Behind the window of an outdoor stage light, something must push the glass forwards onto its O-ring and keep window and bezel together while the light is assembled or opened. Distances run forwards from the bezel's joint face, where a flat spacer ring closes over everything beyond 102 mm radius. The glass, 102 mm in radius, has its rear face at 33.8 mm; its O-ring presses on it at about 100 mm radius. The bezel's bore narrows from 105 mm radius at the joint to 102.7 mm at the glass, with a groove of 105.3 mm radius from 4 to 8 mm. Moving lens plates of 94.5 mm radius pass inside. The need is 4,000 a year.

The ring spans the whole 33.8 mm from joint to glass. The spacer therefore presses it home and sets the seal's squeeze, and the snaps only work during assembly.

It is injection-moulded in polycarbonate, which is tough enough to flex as the barbs pass the bore. The wall is 2.3 mm thick at the joint and 2.7 mm at the barbs, and tapers with the bezel. At the front it turns inwards into a 2.2 mm thick shelf from 97.5 to 101.8 mm radius. The O-ring's push lands over that shelf, so the glass isn't bent, and the lens plates still pass with 3 mm to spare.

Four barbs, 14 mm wide, ramp forwards and catch backwards, with about 0.6 mm of overlap in the groove. Their catch faces sit 0.7 mm forward of the groove's edge, so they carry no load once the spacer is on. The mould parts at those faces.

The model, in CadQuery:

```python
"""Clamp ring. z runs forwards, with the bezel's joint face at z = SEAM = 73, not at 0."""

import cadquery as cq

FRONT = 117
SEAM = 73
OPENING_R = 97
PAD_X = 125
GLASS_Z = 106.8
CATCH_Z = SEAM + 4
CATCH_R = 105.3
CATCH_PLAY = 0.7
BARB_W = 14

catch = CATCH_Z + CATCH_PLAY

ring = (
    cq.Workplane("XZ")
    .polyline([
        (101.9, SEAM), (104.2, SEAM), (104.3, catch), (101.8, GLASS_Z), (OPENING_R + 0.5, GLASS_Z),
        (OPENING_R + 0.6, GLASS_Z - 2.2), (99.6, GLASS_Z - 2.2),
    ])
    .close()
    .revolve(360, (0, 0, 0), (0, 1, 0))
)
ring = ring.edges("%CIRCLE").filter(lambda e: abs(e.radius() - 99.6) < 0.01).fillet(1)
ring = ring.edges("%CIRCLE").filter(lambda e: abs(e.radius() - 101.8) < 0.01).fillet(0.5)

wedge = (
    cq.Workplane("YZ")
    .polyline([
        (BARB_W / 2, SEAM), ((BARB_W - 3) / 2, FRONT),
        (-(BARB_W - 3) / 2, FRONT), (-BARB_W / 2, SEAM),
    ])
    .close()
    .extrude(PAD_X)
)
barb = (
    cq.Workplane("XZ")
    .polyline([
        (103, catch), (CATCH_R, catch), (CATCH_R - 0.05, catch + 0.5),
        (103.6, catch + 3.5), (103, catch + 3.5),
    ])
    .close()
    .revolve(360, (0, 0, 0), (0, 1, 0))
    .intersect(wedge)
)

result = ring
for angle in (45, 135, 225, 315):
    result = result.union(barb.rotate((0, 0, 0), (0, 0, 1), angle))
```
